A robot joint has a hollow motor shaft, and the arm's cables run through it. They need a lining that turns with the joint's slow output, while the shaft spins round it at up to 3,000 rpm.

Heights are from a ledge in the output flange, on which the lining stands.
- Flange: a bore of 16.97 mm, 13 mm deep above the ledge.
- Motor shaft: bore 19 mm, from 14 to 101.5 mm.
- Encoder ring for the output angle: bore 17 mm, its back face at 102 mm.
- Tail bearing, 17 mm inside: from 111.7 to 115.7 mm. A cover plate ends at 117.1.

Two wires of 2.2 mm and one of 3 mm pass through. In assembly their plugs do too, the largest 10.2 × 5.2 mm. The lining carries no load but the press fits. Each robot has three, so 300 a year.

The plug sets the bore: its diagonal is 11.4 mm, so 14 mm lets it through. The motor shaft sets the outside: 18 mm leaves 0.5 mm a side, enough that the spinning shaft doesn't rub. Between them lies a wall of 2 mm, and that is a drawn tube in 6061-T6 that needs no cut along its middle 88 mm.

Only the ends are turned, to 17.01 mm. The lower seat, 14 mm long, is pressed 0.04 mm tight into the flange and stands on the ledge. The upper seat begins at 102 mm, so its shoulder sets the encoder ring's height. It carries ring and tail bearing and ends level with the cover plate at 117.1 mm.

Both ends have 0.3 mm chamfers outside, to start the press fits.

Inside, the upper end's edge has a radius of 0.5 mm. The wires come out over it and rub on it as the joint turns, and a sharp edge could cut their insulation. The 1.5 mm wall has room for it: between the radius and the chamfer outside, 0.7 mm of the end stays flat.

CAD program (build123d, mm):

```python
"""Large wire tube. z = 0 is on the axis of the joint's side branch; the flange's ledge, on which the tube stands, is at z = -71.5."""

from types import SimpleNamespace
from build123d import *

PITCH = {2: 0.4, 2.5: 0.45, 3: 0.5, 4: 0.7, 5: 0.8, 6: 1, 8: 1.25, 10: 1.5, 12: 1.75}
BOARD_T = 1.6
SPRING_GAP = 0.7
TUBE_LEDGE = 1.5
ENCODER_T = 2
READER_H, READ_GAP = 2.5, 0.5  # height of the encoders' read heads, and their gap over the tracks
PLATE_LEG = 3.5
CABLE_PLATE_T = 5
TAIL_FLOAT = 0.4
MOTOR_PLUG_AT = 120
BUS_PLUG = (9, 5.8, 10)
BRAKE_PLUG = (6, 5.8, 10)
WRIST_PLUG = (6, 6.4, 16)
WRIST_OUTLET_R = 38.5
WRIST_OUTLET_AT = 226
CARRIER_SEAT = 6


def module(**sizes):
    """A joint module along z, from the axis of its side branch (+x): the output below, the cap above."""
    j = SimpleNamespace(**sizes)
    j.neck, j.skirt_end, j.thread = j.d - 1, j.face + 0.8, j.bolt_length - j.grip + 1.5 * PITCH[j.bolt]
    j.flange_top, j.ledge, j.seat_top, j.web_top = j.face + j.flange_t, j.spline_top - 3, j.floor + CARRIER_SEAT, j.floor + CARRIER_SEAT + 1.5
    j.web_seat, j.spring_z = j.floor - j.web_screw - 0.5, j.floor - j.bearing[2] - SPRING_GAP
    j.wave_z, j.stator_top = j.spline_top - 1 - j.wave_t, j.floor + 1 + j.stator[2]
    j.collar_top, j.wall_z = j.wave_z - 2, j.stator_top + 1.5
    j.nose_end, j.back = j.collar_top - j.seal[2] - 1.5, j.wall_z + j.bearing[2] + 1.5
    j.hub_d, j.shoulder_d, j.board_z = j.bearing[0] - 1, j.bearing[1] - 3.5, j.back + j.pillar
    j.flat, j.hub_flats, j.ring_top, j.board_top = j.hub_d / 2 - 0.6, j.hub_d + 3, j.board_z - READER_H - READ_GAP, j.board_z + BOARD_T
    j.shaft_end, j.plate_z = j.ring_top - ENCODER_T - 0.5, j.board_top + PLATE_LEG
    j.tail_z, j.plate_top, j.dowel_at = j.plate_z - TAIL_FLOAT, j.plate_z + CABLE_PLATE_T, j.first_bolt + 180 / j.bolts
    j.lead_r, j.lane = j.board_d / 2 - 3.7, j.wire + 0.3  # where the leads pass the board's edge, and their spacing
    j.plugs = {  # all on top of the board: size, radius, angle
        "tube power": (j.power_plug, j.plug_r, 215), "branch power": (j.power_plug, j.plug_r, 33),
        "tube bus": (BUS_PLUG, j.plug_r - 3.5, 0), "branch bus": (BUS_PLUG, j.plug_r, 265),
        "brake": (BRAKE_PLUG, j.plug_r, -33), "motor": (j.motor_plug, j.motor_r, MOTOR_PLUG_AT),
        "wrist outlet": (WRIST_PLUG, WRIST_OUTLET_R, WRIST_OUTLET_AT),  # on the large boards only
    }
    return j


LARGE = module(
    name="Large", d=114, branch=65, face=-73, rim=58, crown=65, cap_circle=108, cap_screw=2.5, cap_edge=6,
    wall=4.5, skirt=108, rim_bore=103, port_t=13, pilot=60, passage=50, dowel=4, dowel_long=10,
    bolt=5, bolts=8, bolt_circle=98, first_bolt=22.5, grip=22, bolt_length=30, flange_t=6, key_way=6, head_room=(9.5, 3),
    size=25, reducer_d=107, spline_d=85, cup_d=62, spline_top=-37, wave_t=12, web_screw=4, web_screws=16, web_circle=77, web_length=16,
    floor=-27.5, carrier_d=86, stator=(70, 44, 30), rotor_bore=28, watts=500, shrink=0.09, swell=0.06, tie=3, tie_circle=78, tie_length=50,
    bearing_name="6805", bearing=(25, 37, 7, 28.8), shaft_bore=19, seal=(22, 28, 4), tube=(18, 14), tail_name="6703", tail=(17, 23, 4, 19),
    brake=(66, 15), disc_d=52, brake_screw=3, brake_circle=58, brake_length=20, brake_torque=1.5, brake_watts=7,
    rings=(50, 36), pillar=22, board_d=90, wire=2.2, lead_way=14,
    plug_r=30, motor_r=35, power_plug=(10.2, 5.2, 17), motor_plug=(12, 5.5, 17),
)


def section(corners):
    """Half section of a turned piece: (diameter, z) corners; a third number chamfers the corner, or rounds it if negative."""
    with BuildSketch(Plane.XZ) as half:
        Polygon(*[(c[0] / 2, c[1]) for c in corners], align=None)
        for d, z, edge in (c for c in corners if len(c) == 3):
            corner = half.vertices().sort_by_distance((d / 2, z))[0]
            chamfer(corner, edge) if edge > 0 else fillet(corner, -edge)
    return half.sketch


j = LARGE

(outside, inside), seat, foot, top = j.tube, j.tail[0] + 0.01, j.face + TUBE_LEDGE, j.plate_top
low, high = j.nose_end, j.ring_top - ENCODER_T
with BuildPart() as tube:
    revolve(section([(inside, foot), (seat, foot, 0.3), (seat, low), (outside, low), (outside, high), (seat, high), (seat, top, 0.3), (inside, top, -0.5)]), Axis.Z)  # rounded inside at the top, where the wires rub

result = tube.part
```
